- Turns the hollow tool flange of a welding robot. A 30 mm torch cable runs through it and needs room to move.
- Distances are from the wrist's centre, along the flange's axis.
- Driven by a 17-tooth pinion of module 0.8, from 71 to 85, on an axis 44 mm away.
- Runs in a crossed-roller bearing 70 x 86 x 8, from 86 to 94. The tool flange fills the ring's bore from 88 outward. Six M3 screws on a 62 mm circle must clamp the inner ring between the two parts.
- A lip seal for a 54 mm shaft lies from 65 to 69.
- The gear's room is 79 across.
- Torque 8 N m steady, 18 N m at peak.
- No adjustment of the mesh at assembly.
- Quantity: 600 a year.

With a 44 mm centre distance and a 17-tooth pinion, the gear has 93 teeth and a tip of 76, which clears the 79 room. A bore of 48 leaves 9 mm all round the cable.

One ring does everything. A 54 mm tail runs in the seal, the teeth are 12 wide, and a shoulder at 86 meets the bearing. A short 70 mm journal enters the ring and stops at 87.8, 0.2 short of the tool flange, so the screws clamp the ring and not the two faces.

A thin ring would warp in quenching, and nobody sets this mesh at assembly. So I use 42CrMo4 as sold at about 30 HRC, turn and grind it, and hob it last. It stays round, and its M3 threads stay soft. The teeth carry 18 / 0.0372 = 484 N at peak. Against a hardened pinion they are the part that wears, so their life must be tested.

The part in CadQuery (millimetres):

```python
"""Flange gear. Z points along its axis toward the tool; z = 0 is the rear face of the teeth, 72 from the wrist's centre."""

import math
import cadquery as cq

PITCH = {3: 0.5, 4: 0.7, 5: 0.8, 6: 1, 8: 1.25, 10: 1.5, 12: 1.75, 16: 2}  # ISO metric coarse
DRILL_POINT = 140
SMALL_PRESS = 0.005


def polar(r, angle):
    return r * math.cos(math.radians(angle)), r * math.sin(math.radians(angle))


def ring(pcd, count, start=0):
    return tuple(polar(pcd / 2, start + 360 * k / count) for k in range(count))


def round_body(*profile):
    """A half section of (radius, z) corners, revolved about Z."""
    return cq.Workplane("XZ").polyline(profile).close().revolve(360, (0, 0, 0), (0, 1, 0))


def tapped_hole(d, thread, depth):
    """The tool for a blind tapped hole that starts at z = 0 and goes down."""
    drill = d - PITCH[d]
    point = drill / 2 / math.tan(math.radians(DRILL_POINT / 2))
    return round_body(
        (0, 1), (d / 2, 1), (d / 2, -thread), (drill / 2, -thread),
        (drill / 2, -depth), (0, -depth - point),
    )


def flank(module, teeth, backlash):
    """(radius, half the tooth's angle) from root to tip."""
    r, involute = module * teeth / 2, lambda a: math.tan(a) - a
    base, root, tip = r * math.cos(math.radians(20)), r - 1.25 * module, r + module
    half = lambda at: (math.pi * module - 2 * backlash) / 4 / r + involute(math.radians(20)) - involute(math.acos(min(base / at, 1)))
    return [(at, math.degrees(half(at))) for at in (root + (tip - root) * k / 4 for k in range(5))]


def gear_rim(module, teeth, width, backlash):
    """Involute teeth, 20 degrees, with a tooth on +X, on a ring that reaches into the blank."""
    side, step = flank(module, teeth, backlash), 360 / teeth
    (root, wide), (tip, narrow) = side[0], side[-1]
    outline = cq.Workplane("XY")
    for turn in (k * step for k in range(teeth)):
        outline = (
            outline.spline([polar(r, turn - a) for r, a in side])
            .threePointArc(polar(tip, turn), polar(tip, turn + narrow))
            .spline([polar(r, turn + a) for r, a in side[::-1]])
            .lineTo(*polar(root, turn + step - wide))
        )
    return (
        outline.close()
        .moveTo(0, 0)
        .circle(module * teeth / 2 - 2.25 * module)
        .extrude(width)
    )


WRIST_BORE = 48
GEAR_MODULE, GEAR_TEETH, GEAR_WIDTH, GEAR_BACKLASH = 0.8, 93, 12, 0.03
J6_BEARING = (70, 86, 8)
REAR_SEAL = (54, 62, 4)
CLAMP_GAP = 0.2  # the gear stops short of the tool flange, so that the screws clamp the inner ring of the crossed-roller bearing
J6_JOURNAL = J6_BEARING[0] + SMALL_PRESS

bore, seal, journal = WRIST_BORE / 2, REAR_SEAL[0] / 2, J6_JOURNAL / 2
blank = GEAR_MODULE * GEAR_TEETH / 2 - 1.25 * GEAR_MODULE - 0.05
front = 16 - CLAMP_GAP

# Turned blank, with its chamfers
body = round_body(
    (bore, -8 + 1), (bore + 1, -8),
    (seal - 0.5, -8), (seal, -8 + 0.5),
    (seal, -0.8), (seal + 0.8, 0),
    (blank, 0), (blank, GEAR_WIDTH),
    (36, GEAR_WIDTH), (36, 14),
    (journal, 14), (journal, front - 0.3),
    (journal - 0.3, front), (bore + 0.3, front),
    (bore, front - 0.3),
)

body = body.union(gear_rim(GEAR_MODULE, GEAR_TEETH, GEAR_WIDTH, GEAR_BACKLASH))

# Flange gear screws: M3 x 20
screw_d, screw_length, grip = 3, 20, 14.5 + CLAMP_GAP
thread = math.ceil(screw_length - grip + 1.5 * PITCH[screw_d] + 0.2)
hole = tapped_hole(screw_d, thread, thread + math.ceil(2 * PITCH[screw_d]))
for x, y in ring(62, 6, 15):
    body = body.cut(hole.translate((x, y, front)))

result = body
```
